Two lift rotors and half of a drone's tail hang on this boom, which is screwed up under the wing. Measured from midway between the rotors, screws in 7 mm sleeves pass upright through it at 90 mm ahead and aft. Rotor mounts with 22 mm collars meet its ends at 339 mm each way; their 19.8 mm spigots are bonded inside and secured by M3 screws at 325 mm, 4.5° inboard of straight down. A stiffening tube, 19.8 mm outside and 17 mm inside, is bonded within from 130 ahead to 150 mm aft. From above, a plug's solder cups, 5.6 x 37 mm, reach into it at 28 mm aft, and their leads run inside. Each rotor lifts with up to 40 N at 450 mm, and the tail pushes down with 27 N at 995 mm aft. It flies from -20 to 40 °C, 60 a year.

The tail governs, not the rotors. Just behind the stiffening tube its 27 N bends the boom with 22.8 N m. A drawn 22 x 1 mm tube has a section modulus of 331 mm³, so it sees 69 MPa. At the rear screw's holes the moment is 24.4 N m, but there the inner tube helps and the stress is about the same. Aluminium 6061-T6 yields near 240 MPa.

The bore of 20 mm suits the spigots and the stiffening tube with 0.1 mm of glue all round. The boom is sawn to 678 mm and weighs about 0.12 kg.

Everything else is holes: 7.1 mm through both walls for the sleeves, 3.2 mm below for the mounts' screws, and a slot of 7 x 40 mm on top for the plug's leads. The screws' holes fix the rotors' lean, so all the round holes are drilled in one jig. Anodising follows.

CAD program (CadQuery, mm):

```python
"""Port boom."""

import cadquery as cq

SIDES = (1, -1)  # the boom's ends: aft, ahead
BOND = 0.1  # the sleeves' holes are so much wider than the sleeves, for glue
BOOM_D, BOOM_WALL = 22, 1
ROTOR_Y = 450
LEAN = 4.5
THUMB_Y = 90
SLEEVE_D = 7
BOOM_PLUG_Y = 28
BOOM_SLOT = (7, 40)
MOUNT_SHOULDER = 111
MOUNT_PIN_Y = 125

BOOM_HALF = ROTOR_Y - MOUNT_SHOULDER

tube = (
    cq.Workplane("XZ")
    .circle(BOOM_D / 2)
    .circle(BOOM_D / 2 - BOOM_WALL)
    .extrude(BOOM_HALF, both=True)
)

sleeve_holes = (
    cq.Workplane("XY")
    .pushPoints([(0, end * THUMB_Y) for end in SIDES])
    .circle((SLEEVE_D + BOND) / 2)
    .extrude(BOOM_D, both=True)
)

pin_holes = (
    cq.Workplane("XY")
    .workplane(offset=-BOOM_D / 2)
    .pushPoints([(0, end * (ROTOR_Y - MOUNT_PIN_Y)) for end in SIDES])
    .circle(3.2 / 2)
    .extrude(4, both=True)
    .rotate((0, 0, 0), (0, 1, 0), LEAN)
)

plug_slot = (
    cq.Workplane("XY")
    .center(0, BOOM_PLUG_Y)
    .slot2D(BOOM_SLOT[1], BOOM_SLOT[0], 90)
    .extrude(BOOM_D)
)

result = tube.cut(sleeve_holes).cut(pin_holes).cut(plug_slot)
```
